Please design the lower shell of a 2 kg twin-hulled survey boat for salt estuaries, three a year. Datum: x starboard, y forward of the transom, z up from the deck joint.

The deck meets it at z 0: 128 mm wide at the transom, 200 at y 160 to 250, 170 at y 635, with bows to y 729 and a gap between them ahead of y 662, 76 mm wide and 89 at the tips.

Each side has:
- a 6 mm shaft tube leaving at x 59, y 46, z -34.5 and rising 3° forward; its strut has two M3 screws 22 mm apart across and pushes with 10 N
- a 32 mm propeller at y 0
- a motor 33.4 mm across, from 211 mm up the shaft
- a vertical 5 mm water tube at x 82, y 240

Electronics 51 mm high stand on the centreline, their top at z 34. A transom knee (y 3 to 30) and a mast post (y 545) stand there too. Draught: 70 mm at most. It grounds on sand.

The shell must float 2 kg, hold two drive lines in position and survive sun and salt. ASA stands the weather, and forming sheet in a hollow tool suits three a year. The wall is 1.3 mm after forming. Amidships a 200 mm width of sheet stretches to 324 mm of skin, so it must start at 1.3 x 324 / 200 = 2.1 mm; 1.3 mm sheet would end at 0.8. That is a mean: the sheet lands on the tunnel roof first, and each sponson's 123 mm of skin then comes from about 64 mm of sheet, which leaves 2.1 x 64 / 123 = 1.1 mm there and less in the corners. So a plug must push the sheet down into the sponsons before it is drawn onto the tool, and the floors of the first shell must be measured. Every side must lean to release: the flanks flare 9° and the tunnel walls 3°.

The sponsons are 48 mm deep, with floors that rise 9° outboard. That leaves about 3 mm under the motors. Amidships the section below the joint is about 6,400 mm², so 300 mm of length displaces 1.9 litres and the ends are reserve.

The tunnel roof climbs to z -7 at its leading edge, but aft of y 420 it lies at z -18. Its inner face, at -16.7, gives the electronics their 51 mm.

Both sponsons stop at y 45, ahead of the propellers, in a face square to the shaft, so each strut seats flat. The holes for tubes and screws are drilled after forming.

The edges round the sponsons' ends and the transom are drawn sharp, and there the sheet would thin badly or fail to fill the tool. They must be rounded to 2 mm before the tool is made, which still leaves each strut its flat seat.

A flange 2 mm wide runs round the rim for the glue; at the bows it runs out to a point, 10 mm ahead of the shell. It is faced to 0.9 mm, because formed sheet varies in thickness.

CAD program (build123d, mm):

```python
"""Hull."""

import functools
import math
from build123d import *

WALL = 1.3
LIP, LIP_T = 2, 1  # the bonding flange round the seam, faced to its thickness after forming
BOND, BEDDING = 0.09, 0.2  # glue lines: on a moulded face, on the inside of a shell
LENGTH, TIP_Y, WING_Y = 720, 729, 662  # sponson, its point, leading edge of the deck between the sponsons
LINES = [  # y, half beam, deck height, keel depth
    (-6, 59, 11, 48), (0, 64, 12, 48), (18, 77, 14, 48), (38, 87, 16, 48), (62, 94, 19, 48), (100, 98.5, 23.5, 48),
    (160, 100, 29.5, 48), (250, 100, 34, 48), (330, 99, 34, 48), (400, 97.5, 31, 47), (490, 94.5, 27, 42),
    (585, 89.5, 21.5, 32), (635, 85, 18.5, 24), (670, 77, 16, 17), (700, 65, 13, 11), (LENGTH, 54, 10, 7)]
FLARE, DEADRISE, CHINE_R, KEEL_R = 9, 9, 5, 3.4
TUNNEL_HALF, TIP_HALF = 38, 44
ROOF, STEP_Y = 18, 45  # tunnel roof under the seam, and where the sponsons end
RAKE = 0.08  # of the transom
PROP_X, SHAFT_DEEP, SHAFT_ANGLE = 59, 34.5, 3
STRUT_SCREW_X = 11
TUBE_D = 6
WATER_TUBE_D = 5
PICKUP_AT = (82, 240)
SIDES = (-1, 1)


def tan(degrees):
    return math.tan(math.radians(degrees))


def polar(radius, degrees):
    return radius * math.cos(math.radians(degrees)), radius * math.sin(math.radians(degrees))


def faired(rows, y):
    """The row at y, on a curve that passes through the given rows and never overshoots them."""
    rates = [[(v - u) / (b[0] - a[0]) for u, v in zip(a, b)] for a, b in zip(rows, rows[1:])]
    slopes = [rates[0], *([2 * p * q / (p + q) if p * q > 0 else 0 for p, q in zip(a, b)] for a, b in zip(rates, rates[1:])), rates[-1]]
    k = max([0] + [i for i, r in enumerate(rows[:-1]) if r[0] <= y])
    h = rows[k + 1][0] - rows[k][0]
    t = (y - rows[k][0]) / h
    return [(1 + 2 * t) * (1 - t) ** 2 * a + t * (1 - t) ** 2 * h * p + t * t * (3 - 2 * t) * b + t * t * (t - 1) * h * q
            for a, b, p, q in zip(rows[k], rows[k + 1], slopes[k], slopes[k + 1])]


def lines_at(y, inset=0):
    """Half beam, deck height and keel depth at y, of the skin or of a surface that lies inset under it."""
    here, ahead = faired(LINES, y), faired(LINES, y + 1)
    return [a - inset * math.hypot(1, b - a) for a, b in zip(here[1:], ahead[1:])]


def stations(first, last, count):
    return [first + (last - first) * k / count for k in range(count + 1)]


def bilge_z(x):
    """What is bedded on the floor of a sponson's aft half stands at this height."""
    return WALL + BEDDING - LINES[0][3] + (x - TUNNEL_HALF) * tan(DEADRISE)


def shaft_plane(side):
    """Where a drive line leaves its sponson: z forward along the shaft, y up."""
    return Plane((side * PROP_X, STEP_Y + (SHAFT_DEEP - ROOF) * tan(SHAFT_ANGLE), -SHAFT_DEEP), (-1, 0, 0), (0, *polar(1, SHAFT_ANGLE)))


def closed(side, middle):
    """A section from the edges of its starboard side and the one across the middle."""
    edges = [*side, *middle, *(edge.mirror(Plane.YZ) for edge in side[::-1])]
    foot = side[0] @ 0
    return Wire([*edges, Edge.make_line((-foot.X, foot.Y, foot.Z), foot)])


def hull_section(y, inset):
    half, _, deep = lines_at(y, inset)
    flare, rise = tan(FLARE), tan(DEADRISE)
    chine_z = (rise * (half - TUNNEL_HALF) - deep) / (1 - rise * flare)
    chine, top, keel = Vector(half + flare * chine_z, y, chine_z), Vector(half + flare * 3, y, 3), Vector(0, y, -deep - rise * TUNNEL_HALF)
    r = min(CHINE_R, 0.22 * lines_at(y)[2] + 1) - 0.8 * inset
    a, b = chine + (top - chine).normalized() * r, chine + (keel - chine).normalized() * r
    return closed([Edge.make_line(top, a), Edge.make_bezier(a, chine, b), Edge.make_line(b, keel)], [])


@functools.cache
def lofted(section, inset):
    return Solid.make_loft([section(y, inset) for y in stations(LINES[0][0], LENGTH - inset, 44)])


def athwart(points, radii=()):
    """A side profile (y, z) with rounded knuckles, carried right across the boat."""
    with BuildPart() as block:
        with BuildSketch(Plane.YZ) as side:
            Polygon(*points, align=None)
            for point, radius in zip(points, radii):
                if radius:
                    fillet(side.vertices().sort_by_distance((*point, 0))[0], radius)
        extrude(amount=130, both=True)
    return block.part


def ridges(solid, where):
    """The solid's sharp outside edges whose middle lies where asked."""
    sides, found = {}, []
    for face in solid.faces():
        for edge in face.edges():
            sides.setdefault(edge, []).append(face)
    for edge, faces in sides.items():
        if where(p := edge @ 0.5):
            a, b = faces[0].normal_at(p), faces[-1].normal_at(p)
            if a.get_angle(b) > 55 and not solid.is_inside(p + (a - b) * 0.1):
                found.append(edge)
    return found


def fork(way, inset):
    """The gap between the sponsons, which widens away from the seam: way is 1 above it and -1 below."""
    lean, first = (tan(9), 540) if way > 0 else (tan(3), -20)
    rows = [(-20, TUNNEL_HALF), (560, TUNNEL_HALF), (640, TUNNEL_HALF), (TIP_Y + 16, TIP_HALF + 2)]
    return Solid.make_loft([Wire.make_polygon([(s * (faired(rows, y)[1] + inset + lean * z), y, way * z) for s, z in ((1, -8), (1, 70), (-1, 70), (-1, -8))])
                            for y in stations(first, TIP_Y + 12, 20)])


def ends(way, inset):
    """What the raked transom and stems take off a loft."""
    return [athwart([(inset - 5 * RAKE, -5 * way), (inset + 70 * RAKE, 70 * way), (-20, 70 * way), (-20, -5 * way)]),
            athwart([(LENGTH + 1 - 1.1 * inset, -5 * way), (LENGTH - 11 - 1.1 * inset, 25 * way), (750, 25 * way), (750, -5 * way)])]


@functools.cache
def hull_body(w):
    """The lower hull as a solid, or with w the room inside it."""
    roof = [(-15, w - ROOF), (450, w - ROOF), (WING_Y - 2 - w, w - 7), (WING_Y + 1 - w, 6), (730, 6), (730, -69), (-15, -69)]
    under = (athwart(roof, (0, 1000, 5 - w)) & fork(-1, w)).solid()
    tunnel = under.fillet(2 + w, ridges(under, lambda p: abs(p.X) > 30 and 0 < p.Y < WING_Y + 2 and p.Z > -30))
    step = athwart([(-20, w - ROOF), (STEP_Y + w, w - ROOF), (STEP_Y + w + 50 * tan(SHAFT_ANGLE), w - ROOF - 50), (-20, w - ROOF - 50)], (0, 1 + w))
    body = (lofted(hull_section, w) - tunnel).solid()
    body = body.fillet(KEEL_R - w, ridges(body, lambda p: 30 < abs(p.X) < 50 and p.Z < -20 and p.Y > 100))
    return (body - step - ends(-1, w)).solid()


def plan_outline(grow):
    with BuildSketch() as plan:
        with BuildLine():
            places = (-grow, 8, 18, 38, 62, 100, *stations(160, 560, 5), 600, 635, 670, 700, LENGTH - 4)
            side = Spline(*[(lines_at(y, -grow)[0], y) for y in places], (TIP_HALF + grow + 0.5, TIP_Y + grow - LIP))
            Polyline(side @ 1, (TIP_HALF - grow + 1.5, TIP_Y + grow - LIP), (TUNNEL_HALF - grow, WING_Y + grow), (0, WING_Y + grow), (0, -grow), side @ 0)
        make_face()
        fillet(plan.vertices().sort_by_distance((TUNNEL_HALF, WING_Y, 0))[0], 5.5)
        mirror(about=Plane.YZ)
    return plan.sketch


def bore(plane, d, depth):
    """A drilling square to a plane, as deep on each side of it."""
    return Solid.make_cylinder(d / 2, 2 * depth, plane.offset(-depth))


def hull_holes():
    """Plane and diameter of each hole in the lower hull."""
    holes = []
    for side in SIDES:
        end = shaft_plane(side).reverse()
        holes += [(end, TUBE_D + 0.05), *((end.shift_origin(end.from_local_coords((s * STRUT_SCREW_X, 0, 0))), 3.4) for s in SIDES)]
        holes.append((Plane((side * PICKUP_AT[0], PICKUP_AT[1], bilge_z(PICKUP_AT[0]) - WALL - BEDDING), z_dir=(0, 0, -1)), WATER_TUBE_D + 0.05))
    return holes


with BuildPart() as hull:
    add(hull_body(0))
    split(bisect_by=Plane.XY.offset(-BOND), keep=Keep.BOTTOM)
    extrude(Pos(0, 0, -BOND) * plan_outline(LIP), LIP_T - BOND, dir=(0, 0, -1))
    add(hull_body(WALL), mode=Mode.SUBTRACT)
    add([bore(plane, d, 3) for plane, d in hull_holes()], mode=Mode.SUBTRACT)

result = hull.part
```
